Please design the flat side of a kiosk cabinet, two per kiosk, 400 a year. On the left it lets air in for a refrigeration unit; on the right it lets air out.

Measure y from the panel's front edge and z from the floor. The sheet spans the frame from y = 0 to 737. Roof and floor sheets, 1.5 thick, come round the corners and end at z = 1,795 and 285, flush with it. A horizontal tube lies behind it from z = 300 to 330.

An air duct inside the left panel is centred at y = 513 and is 318 wide inside; its top is at z = 699. The unit needs at least 0.055 m² of open area. Outside, a filter in a magnetic frame, 330 x 380, is centred at y = 513, z = 515. A 12 mm test finger must not pass through.

A magnetic filter calls for a steel face, and the neighbouring sheets set the thickness: 1.5 DC01, 737 x 1,510, laser-cut flat, welded to the frame and powder coated with it.

The air passes through 174 slots, 46 long and 8 wide, in 6 columns and 29 rows. One slot has 354 mm² open, so together they give 0.062 m², a little over the need. At 8 wide they stop the test finger. The strips left between them are 4 wide in both directions.

The field measures 296 x 344 about y = 513, z = 515. It fits inside the duct with 11 to spare on each side, starts 13 above the tube behind, and leaves the filter's frame a border of 17 to 18 to grip.

A flat panel has no hand, so the same piece serves left and right.

The part in CadQuery (millimetres):

```python
"""Side panel. The origin is the sheet's middle, 368.5 behind its front edge and 1,040 above the floor.

The y values below count from the cabinet's middle, 338 behind that edge; the z values count from the floor.
"""

import cadquery as cq

DEPTH = 800
HEIGHT = 1850
FLOOR = 115  # underside of the cabinet
MID = FLOOR + HEIGHT / 2
TUBE = 30
SHELL_T = 1.5
BACK_T = 1
FACE_T = 1
RIM_H = 15
SKIN_T = 2
DOOR_GAP = 14
FACE_Y = -DEPTH / 2
SKIN_Y = FACE_Y + FACE_T + RIM_H
DOOR_Y = SKIN_Y + SKIN_T
CAB_Y, REAR_Y = DOOR_Y + TUBE + DOOR_GAP, DEPTH / 2 - BACK_T
CAB_MID_Y = (CAB_Y + REAR_Y) / 2
CAP_LEG = 170  # roof and floor pan reach this far round the sides
SLOT_W = 8
INTAKE_AT, INTAKE_SLOT, INTAKE_SLOTS = (175, 515), 46, (50, 12, 6, 29)  # 0.062 m2 for the condenser in each side

panel = (
    cq.Workplane("YZ")
    .workplane(offset=-SHELL_T / 2)
    .rect(REAR_Y - CAB_Y, HEIGHT - 2 * CAP_LEG)
    .center(INTAKE_AT[0] - CAB_MID_Y, INTAKE_AT[1] - MID)
    .rarray(*INTAKE_SLOTS)
    .slot2D(INTAKE_SLOT, SLOT_W)
    .extrude(SHELL_T)
)

result = panel
```
